Design the outer face of a delivery robot's fold-down door, 50 a year. Zero is the hinge axis, at the door's middle.

The opening is 400 mm wide, from 15 mm below the axis to 308 mm above, with 6 mm corners. Two steel cheeks carry the door and its load. They measure 388 mm over their outsides, and their flanges lie against the back of your part, 8 mm in front of the axis, from 80 to 270 mm up. Hinge brackets 10 mm thick, 180 to 190 mm out on each side, come round the lower edge from inside. The hinge pins, with 12 mm heads, go in from the sides. A camera looks out through a 112 x 26 mm glass with round ends, 23 mm up.

The door swings 90°. Your part takes hands, sun and rain, and it's what customers look at.

The steel cheeks carry the load, so this is a shell: white ASA sheet, 3 mm, vacuum formed and then routed. ASA stands sun, and a forming tool is affordable at 50 a year.

It is 396 mm wide and runs from 11 mm below the axis to 306 above, so it has 2 mm of gap at the sides and top and 4 below. The rim is 16 mm deep, with 3° of draft to leave the tool and a 4.5 mm radius round the face. Inside, the cheeks just fit between the side walls.

The router cuts the camera's window. In the lower edge it cuts two notches 14 mm wide, 2 mm clear on each side of the hinge brackets. They start behind the front face, so that stays whole. A 13 mm notch in each side lets the pin's head pass.

Shallow recesses at the top and bottom edges, 1.2 mm deep, and three lines of 0.6 mm break up the face.

The part in CadQuery (millimetres):

```python
"""Door skin."""

import math
import cadquery as cq

SKIN = 3
THICK = 10
DRAFT = 1
BOX_X = 237
DOOR_X = 198
DOOR_FACE = -11
DOOR_RIM = 5
DOOR_Z = (-11, 306)
HINGE_NOTCH = 13
RECESS_X = 116
DOOR_LINES = (70, 152, 227)
DOOR_LINE_L = 254
WINDOW, WINDOW_Z = (112, 26), 23
BRACKET_X = 180
SIDES = (1, -1)


def both_sides(points):
    """An outline from its right half."""
    return [*points, *((-u, v) for u, v in reversed(points))]


def outline(points, radius):
    return cq.Sketch().polygon([*points, points[0]]).vertices().fillet(radius)


def door_form(wall=0, beyond=0):
    grow = beyond * math.tan(math.radians(3 * DRAFT)) - wall
    rim = (
        cq.Sketch()
        .rect(2 * (DOOR_X + grow), DOOR_Z[1] - DOOR_Z[0] + 2 * grow)
        .vertices()
        .fillet(6 + grow)
    )
    return (
        cq.Workplane("XZ", origin=(0, DOOR_RIM + beyond, sum(DOOR_Z) / 2))
        .placeSketch(rim)
        .extrude(DOOR_RIM - DOOR_FACE - wall + beyond, taper=3 * DRAFT)
        .faces("<Y")
        .edges()
        .fillet(4.5 - wall)
    )


def door_recesses():
    """Outline and depth of the recesses at the door's top and bottom edges, and of its three lines."""
    low, top = DOOR_Z
    return [
        (outline(both_sides([(RECESS_X - 4, top - 19), (RECESS_X + 6, top + 12)]), 4), 1.2),
        (outline(both_sides([(RECESS_X + 12, low - 12), (RECESS_X - 10, low + 17)]), 4), 1.2),
        *((cq.Sketch().push([(0, z)]).slot(DOOR_LINE_L - 2, 2), 0.6) for z in DOOR_LINES),
    ]


def hinge_notches():
    return (
        cq.Workplane("XY", origin=(0, 0, DOOR_Z[0] - 1))
        .pushPoints([(s * (BRACKET_X + THICK / 2), (DOOR_FACE + SKIN + 1 + DOOR_RIM + 8) / 2) for s in SIDES])
        .rect(THICK + 4, DOOR_RIM + 8 - (DOOR_FACE + SKIN + 1))
        .extrude(7)
        .edges("|Z")
        .fillet(1.6)
    )


def pin_notch():
    return (
        cq.Workplane("YZ")
        .center(DOOR_RIM, 0)
        .slot2D(2 * DOOR_RIM + HINGE_NOTCH, HINGE_NOTCH)
        .extrude(BOX_X, both=True)
    )


skin = door_form().cut(door_form(SKIN, 1))
for recess, depth in door_recesses():
    skin = skin.cut(
        cq.Workplane("XZ", origin=(0, DOOR_FACE + depth, 0)).placeSketch(recess).extrude(depth + 1)
    )
window = cq.Workplane("XZ").center(0, WINDOW_Z).slot2D(*WINDOW).extrude(1 - DOOR_FACE)
skin = skin.cut(window)
skin = skin.cut(hinge_notches())
skin = skin.cut(pin_notch())  # the hinge pins go in from outside

result = skin
```
